A welding torch hangs in an insulating sleeve that slides and turns in an aluminium boom. Above the sleeve sit a washer and a knob that may be at welding potential. This part keeps them off the boom when the holder is let down onto it. Yearly need: 400. Datum: the face that lands on the boom, in mm.

- Boom: a flat face, 32 wide and 44 long, with an 18 bore.
- Sleeve: 17.95 across; its end stands 1.5 above the datum.
- An M8 draw rod passes through the middle.
- On top: a washer 16 across and 1.6 thick, then a knob whose hub is 22 across.
- The rod squeezes the stack with 1,000 N.
- Radiant heat from the arc, spatter, metal dust.

It has to insulate, stand the arc's heat and not creep under a constant squeeze, which rules out common thermoplastics. Phenolic laminate rod does all three and is turned, bored and parted off in one chucking.

A recess, 18 across and 1.5 deep, drops over the sleeve's end and centres the collar. Above it 2.5 mm of laminate carries the washer. The pressure there is 1,000 N on about 144 mm², or 7 MPa, which is low for this material.

The rim is 4 high, so with the washer the knob's hub stays 5.6 above the boom. At 26 across it stands 2 beyond the hub all round, and metal dust has to bridge the rim as well as the height. The 8.5 bore lets the rod move freely.

The part in CadQuery (millimetres):

```python
"""Sleeve collar. Lands on the boom when the holder is let down, and keeps washer and knob, which are live with the neck, away from it."""

import cadquery as cq

CLEAR = {3: 3.4, 4: 4.5, 5: 5.5, 6: 6.6, 8: 8.5}  # clearance drills
EDGE = 0.5  # lead-in and edge break
SLEEVE_D = 18
GUARD_D, GUARD_H, GUARD_RECESS = 26, 4, 1.5  # the insulating collar on the sleeve's end, under the knob


collar = (
    cq.Workplane("XY")
    .circle(GUARD_D / 2)
    .extrude(GUARD_H)
    .faces("<Z")
    .edges()
    .chamfer(EDGE)
    .faces("<Z")
    .workplane()
    .cboreHole(CLEAR[8], SLEEVE_D, GUARD_RECESS)
)

result = collar
```
